- A drone's leg strut is a carbon tube, 20 mm outside and 18 mm inside. Near each end an M3 bolt crosses it through 3.4 mm holes and draws a slit metal cup tight round it.
- This part sits inside the tube at the bolt and keeps the thin wall from being crushed.
- The bolt's axis is 22 mm from the tube's end, and the part is pushed in from there.
- The bolt must pass through it freely. When the bolt is taken out for a repair, the part has to stay where it is.
- Dry outdoor use, with landing shocks.
- Two per strut, four struts: 1,600 a year. It should weigh next to nothing.

The squeeze is local and acts across the tube, so a short solid disc is enough. ABS is light and bonds well with epoxy, which holds the plug in place once the bolt is out. It is turned and parted from rod, and the cross hole is drilled in a jig.

The diameter is 17.9 mm. That leaves 0.05 mm a side in the 18 mm bore: room for a film of glue, yet close enough to back the wall as soon as the cup tightens. A looser plug would let the tube go oval first.

At 8 mm long it keeps 2.3 mm of material on each side of the 3.4 mm hole, which matches the holes in the tube. A pin through both lines them up while the glue sets. The 0.5 mm chamfers help the plug into the sawn end.

CAD program (OpenSCAD, mm):

```openscad
// Strut plug.

$fn = 96;

CLEAR_M3 = 3.4;  // clearance hole, ISO 273
TUBE_PLAY = 0.1;  // the strut's bore over the plug, on the diameter
MOUTH = 0.5;
STRUT_D = 20;
STRUT_WALL = 1;
PLUG_D = STRUT_D - 2 * STRUT_WALL - TUBE_PLAY;  // keeps the cross bolt from crushing the strut
PLUG_L = 8;

module plug() {
    difference() {
        rotate_extrude()
            polygon([
                [0, -PLUG_L / 2],
                [PLUG_D / 2 - MOUTH, -PLUG_L / 2],
                [PLUG_D / 2, -PLUG_L / 2 + MOUTH],
                [PLUG_D / 2, PLUG_L / 2 - MOUTH],
                [PLUG_D / 2 - MOUTH, PLUG_L / 2],
                [0, PLUG_L / 2]
            ]);
        rotate([-90, 0, 0])
            cylinder(d = CLEAR_M3, h = 2 * PLUG_D, center = true);
    }
}

plug();
```
